A bought three-jaw chuck has to screw onto the threaded nose of a dividing head's spindle. This adapter joins the two. Distances are forward from the spindle's shoulder.

- Spindle: shoulder 45 mm across; plain register 38.98 mm in diameter, from 0 to 4 mm; thread 1 1/2 in × 8 TPI, from 9 to 22 mm.
- Chuck: 125 mm in diameter, its back face at 19 mm. It has a centring recess 95 mm across and 4 mm deep, and three M8 threads, 13.5 mm deep, equally spaced on a 108 mm circle.
- An index plate, 110 mm across, turns with the spindle. Its front is 1 mm behind the shoulder, and nothing may touch it.
- The cut puts 500 N across the jaw tips, 98.5 mm forward, and 20 N m about the spindle.
- The chuck must run true each time it is refitted. Chips and coolant are present.
- Annual quantity: 2,000.

The adapter must repeat its position each time it is screwed on, and carry 500 × 0.0985 = 49 N m of bending at the shoulder. A thread alone centres poorly. A 39 mm plain bore therefore fits the spindle's register with 0.02 mm clearance, and the hub's end face seats on the shoulder. The clearance is only 0.01 mm a side, so with a sharp mouth to the bore, a 0.4 mm radius in the spindle's corner would hold the hub 0.3 mm off its seat. A 0.5 mm chamfer at the mouth clears any radius up to 0.5 mm, and leaves 3.5 mm of the register to centre the hub.

I use grey iron, sand cast close to shape and machined where it fits. A 125 mm flange on a 54 mm hub would waste much of a solid bar. Register, thread and seating face are turned in one chucking, so they share an axis. The front spigot and the flange's front face, which locate the chuck, are then finished with the part screwed onto a master nose, so that they run true to that axis.

The flange is 9 mm thick, with three 9 mm holes for M8 bolts from behind. The 10 mm hub holds it 11 mm from the index plate, so bolt heads 5.3 mm high clear by 5.7 mm.

In front, a 94.98 mm spigot centres the chuck. It is 3.5 mm high in a 4 mm recess, so the chuck seats on the flange and not on the spigot's end.

The cut's 20 N m can also turn the adapter against its thread, where only friction keeps it from unscrewing. It must be tightened to 40 N m, twice that torque, before any cut.

The model, in OpenSCAD:

```openscad
// Backplate. Z runs forward; the spindle's shoulder is at z = 50, so take 50 off z for distances from the shoulder.

$fn = 192;
eps = 0.01;

SNUG = 0.02;

SHOULDER = 50;
NOSE_D = 38.1;
REGISTER_D = 39;
REGISTER_L = 4;
BACKPLATE_AT = 60;
CHUCK_AT = 69;
BACKPLATE_HUB_D = 54;
CHUCK_D = 125;
// plain chuck 125 mounting, DIN 6350
RECESS_D = 95;
RECESS_L = 4;
BOLT_RING_R = 54;
BOLT_COUNT = 3;
BOLT_START = 30;
BOLT_HOLE_D = 9;
BACKPLATE_END = CHUCK_AT + RECESS_L - 0.5;

BACK_CHAMFER = 1.5;
CHAMFER = 0.5;


module ring(radius, count, start = 0) {
    for (k = [0 : count - 1])
        rotate([0, 0, start + 360 * k / count])
            translate([radius, 0, 0])
                children();
}


// Half section as [radius, z], bore included
module profile() {
    hub_r = BACKPLATE_HUB_D / 2;
    chuck_r = CHUCK_D / 2;
    recess_r = (RECESS_D - SNUG) / 2;
    register_end = SHOULDER + REGISTER_L + 2;

    polygon([
        // hub, its mouth chamfered to clear the radius in the spindle's corner
        [REGISTER_D / 2, SHOULDER + CHAMFER],
        [REGISTER_D / 2 + CHAMFER, SHOULDER],
        [hub_r - CHAMFER, SHOULDER],
        [hub_r, SHOULDER + CHAMFER],
        [hub_r, BACKPLATE_AT],
        // flange
        [chuck_r - BACK_CHAMFER, BACKPLATE_AT],
        [chuck_r, BACKPLATE_AT + BACK_CHAMFER],
        [chuck_r, CHUCK_AT - CHAMFER],
        [chuck_r - CHAMFER, CHUCK_AT],
        // spigot for the chuck's recess
        [recess_r, CHUCK_AT],
        [recess_r, BACKPLATE_END - CHAMFER],
        [recess_r - CHAMFER, BACKPLATE_END],
        // bore for the nose and its register
        [NOSE_D / 2, BACKPLATE_END],
        [NOSE_D / 2, register_end],
        [REGISTER_D / 2, register_end]
    ]);
}


difference() {
    rotate_extrude() profile();

    translate([0, 0, BACKPLATE_AT - eps])
        ring(BOLT_RING_R, BOLT_COUNT, BOLT_START)
            cylinder(d = BOLT_HOLE_D, h = CHUCK_AT - BACKPLATE_AT + 2 * eps);
}
```
